- First link of a hand-posed thruster arm: shoulder axis at x 0, elbow axis at x 85 mm, parallel. y points down with the arm level.
- At each axis a 26 mm aluminium drum rubs on this link. Both drums lie on the same side, their faces in one plane.
- Each drum has a 4 mm stop pin, 9.3 mm from its axis, standing 3 mm out. The shoulder's is fixed at −x. The elbow's points along the next link.
- Travel: the shoulder swings from level to 120° down, the elbow from 15° up to 135° down.
- An M4 pivot screw at each axis presses the drums with 630 N. Its head, springs and 12 mm washer stack 4.5 mm high on this link's far side and must not stand proud.
- Load: a 20 N fingertip along the axes, 474 mm from the shoulder.
- Indoors, visible. Eight a year.

The fingertip bends the link sideways with 20 × 461 = 9,200 N mm beside the shoulder drum. A bar 12.7 mm wide and 14 mm thick sees 9,200 / (12.7 × 14² / 6) = 22 MPa, little for aluminium 6061-T6. I mill it from flat bar and hard-anodise it black, because bare aluminium drums would gall under 630 N.

Both ends are 26 mm drums, like their partners, blended into the bar by 3.3 mm fillets. From the far side, counterbores 12.7 mm wide and 6 mm deep sink the 4.5 mm screw stacks. They leave 8 mm of metal under the washers.

The rubbing faces carry arc grooves for the stop pins, 4.3 mm wide and 3.5 mm deep, so the 3 mm pins never touch bottom. The shoulder's groove spans 120° and the elbow's 150°, which sets the travel without extra pieces.

All of it is reached from two opposite sides.

The model, in CadQuery:

```python
"""Arm link."""

import math
import cadquery as cq

BLEND_R = 3.3
PIVOT_HOLE = 4.1
STOP_GROOVE = 4.3
STOP_DEEP = 3.5
ARM_R = 13
ARM_W = 14
ARM_LINK = 85
ARM_TUBE_D = 12.7
ARM_COUNTERBORE = 12.7
ARM_HEAD_SEAT = 8
ARM_STOP_R = 9.3
ARM_RANGES = {"shoulder": (0, 120), "elbow": (-15, 135), "wrist pitch": (-80, 80), "wrist roll": (-70, 170)}


def polar(r, angle):
    a = math.radians(angle)
    return (r * math.cos(a), r * math.sin(a))


def arm_arc(x, start, end, width, depth):
    """A key or a groove round the z of the drum at x, and down it."""
    inner, outer = ARM_STOP_R - width / 2, ARM_STOP_R + width / 2
    mid = (start + end) / 2
    return (
        cq.Workplane("XY", origin=(x, 0, 0))
        .moveTo(*polar(outer, start))
        .threePointArc(polar(outer, mid), polar(outer, end))
        .tangentArcPoint(polar(inner, end), relative=False)
        .threePointArc(polar(inner, mid), polar(inner, start))
        .tangentArcPoint(polar(outer, start), relative=False)
        .close()
        .extrude(-depth)
    )


LINK_GROOVES = {0: [180 - end for end in ARM_RANGES["shoulder"][::-1]], ARM_LINK: ARM_RANGES["elbow"]}  # the drum's x: the groove's bearings


def make_arm_link():
    centres = [(x, 0) for x in LINK_GROOVES]
    drums = cq.Workplane("XY").pushPoints(centres).circle(ARM_R).extrude(-ARM_W)
    bar = cq.Workplane("XY").center(ARM_LINK / 2, 0).rect(ARM_LINK, ARM_TUBE_D).extrude(-ARM_W)
    link = (
        drums.union(bar)
        .edges("|Z")
        .edges(cq.selectors.BoxSelector((0, -ARM_R, -ARM_W), (ARM_LINK, ARM_R, 0)))
        .fillet(BLEND_R)
    )
    link = (
        link.faces("<Z")
        .workplane(origin=(0, 0, 0))
        .pushPoints(centres)
        .cboreHole(PIVOT_HOLE, ARM_COUNTERBORE, ARM_W - ARM_HEAD_SEAT)
    )
    for x, (start, end) in LINK_GROOVES.items():
        link = link.cut(arm_arc(x, start, end, STOP_GROOVE, STOP_DEEP))
    return link


result = make_arm_link()
```
